All the water in the saw's wet chamber, up to 4 L/min with silicon slurry in it, leaves near the low end of its floor. A drain hose has to be connected there from below.

Take the floor's upper face at the outlet as datum. The floor is 1.5 mm stainless sheet and falls 0.75 degrees toward that end. The connection must not hold water back on the floor. The hose has a bore of 31.6 mm, stretches onto a 32 mm end and is held by a worm-drive clip 9 mm wide. A frame tube runs past 21.5 mm in front of the outlet's axis, and its underside is 32.5 mm below the datum. Hose end and clip must sit lower than that, where a screwdriver reaches them.

The water runs by gravity at room temperature. One per saw, 120 saws a year.

A hose tail in a welded stainless floor can be a piece of tube. This one is 304, 32 mm outside with a 1.5 mm wall, sawn to 64 mm, welded in and passivated.

Its wall is as thick as the floor, so both edges melt evenly in the weld. The upper end stops about 0.5 mm below the floor's upper face, so no rim holds water back.

The lower end is 64.5 mm down. That leaves 32 mm below the frame tube, enough for the hose's grip and the 9 mm clip. A tail half as long would put the clip beside the frame tube, out of reach.

The 29 mm bore has an area of 6.6 cm². At 4 L/min, or 67 cm³/s, the water moves at only 0.1 m/s, so it drains without pressure. The end is plain, because the hose is stretched by 0.4 mm and clipped.

The model, in build123d:

```python
"""Drain spigot. z points down, and z = 0 lies 2.5 mm below the floor's upper face."""

from build123d import *

DRAIN_D = 32


def oblong(a, b):
    return [(a[0], b[0]), (a[1], b[0]), (a[1], b[1]), (a[0], b[1])]


def turned(profile, mode=Mode.ADD):
    """A profile of (diameter, z) revolved about z."""
    with BuildSketch(Plane.XZ) as section:
        Polygon(*[(d / 2, z) for d, z in profile], align=None)
    revolve(section.sketch, Axis.Z, mode=mode)


def sleeve(outside, inside, ends, mode=Mode.ADD):
    turned(oblong((inside, outside), ends), mode)


d = DRAIN_D
bore = DRAIN_D - 3
ends = (-2, 62)

with BuildPart() as tube:
    sleeve(d, bore, ends)

result = tube.part
```
